The robot arm bolts down onto this piece, the top of its low stand.

- Datum: the base axis, at the top face.
- Robot foot: 283 mm square, 18 mm thick at the bolts, four M16 on a 250 mm square. Screws are 40 mm long with 3 mm washers.
- Below: a closed frame of welded tubes, 300 mm square outside and 220 inside. No nut can be reached under the bolts.
- Load: up to 3.5 kN of pull per bolt in a hard stop, with 1200 N m of twist about the axis.
- The stand should stay light; people lift it into place.
- Painted with the frame after welding.
- 3,000 a year.

With closed tubes under the bolts, the threads have to be in this plate. A 40 mm screw less 18 of foot and 3 of washer reaches 19 mm down, so the plate is 20 mm thick. That gives more than one diameter of thread and keeps the screw's end off the tube.

S235 plate welds well and is laser-cut in one go, with the four holes then tapped M16.

The outline is 286 mm square with 4 mm corners. It carries the whole 283 mm foot and stays 7 mm inside the frame on each side, which leaves a step for the weld.

A 170 mm hole in the middle saves π × 85² × 20 mm³ of steel, about 3.6 kg. The 58 mm left beside it still reaches well past the tubes' inner edge.

The model, in CadQuery:

```python
"""Riser plate. The origin is on the base axis at the underside; the top face, the brief's datum, is at z = 20."""

import cadquery as cq

TOP_T = 20
FOOT_BOLTS = [(-125, -125), (-125, 125), (125, -125), (125, 125)]  # the robot's mounting face: four M16 on a 250 square

result = (
    cq.Workplane("XY")
    .box(286, 286, TOP_T, centered=(True, True, False))
    .edges("|Z")
    .fillet(4)
    .cut(cq.Workplane("XY").circle(170 / 2).extrude(TOP_T))
    .cut(cq.Workplane("XY").pushPoints(FOOT_BOLTS).circle(16 / 2).extrude(TOP_T))
)
```
